Beside the driver of a drilling rig, a hydraulic valve block stands under a cover with two upright side walls; this is one of them. Datum is the cover's rear face at the top of its base plate, y forward and z up. The base plate lies at z = 0. The covering sheet, 3 mm stainless steel 304 that stays unpainted, fits between the walls. Its outer surface runs level at z = 565, turns down through a radius of 303 mm, and meets the rear face at y = 0, where it ends at z = 205. A console stands at y = 575. The top holds a 6 kg control panel, and the driver leans on it. Hoses move inside. 120 walls a year.

The wall closes the side from base to top and gives the curved sheet an edge to be welded to. Its outline follows the sheet's outer surface, with the same 303 mm corner, so the seam ends flush and nothing catches a sleeve.

It is 573 mm long and 565 mm high, which leaves 2 mm to the console. The lower rear corner stays square down to the base. The sheet stops 205 mm above it, and the wall still screens the hoses from the side.

I cut it flat from 3 mm S235. Held along the base, the top and the curve, the plate carries a leaning driver in its own plane. It has no holes and no folds, so the same piece serves left and right. The seam to the stainless sheet takes 309L filler, since plain steel filler can crack there. The wall is painted after welding, with the sheet masked.

CAD program (CadQuery, mm):

```python
"""Valve cover side, drawn flat: x is the brief's y + 1990, y is its z + 535, and the thickness runs along z."""

import cadquery as cq

FRONT_FLOOR = 520
CONSOLE_Y = 2565
VALVE_COVER_Y = (1990, CONSOLE_Y - 2)
VALVE_COVER_TOP = 1100
VALVE_COVER_BEND = 300
VALVE_COVER_T = 3


def make_valve_cover_side():
    (rear, front), floor = VALVE_COVER_Y, FRONT_FLOOR + 15
    return (
        cq.Workplane("XY", origin=(rear, floor, 0))
        .rect(front - rear, VALVE_COVER_TOP - floor, centered=False)
        .extrude(VALVE_COVER_T)
        .edges("|Z and <X and >Y")
        .fillet(VALVE_COVER_BEND + VALVE_COVER_T)
    )


result = make_valve_cover_side()
```
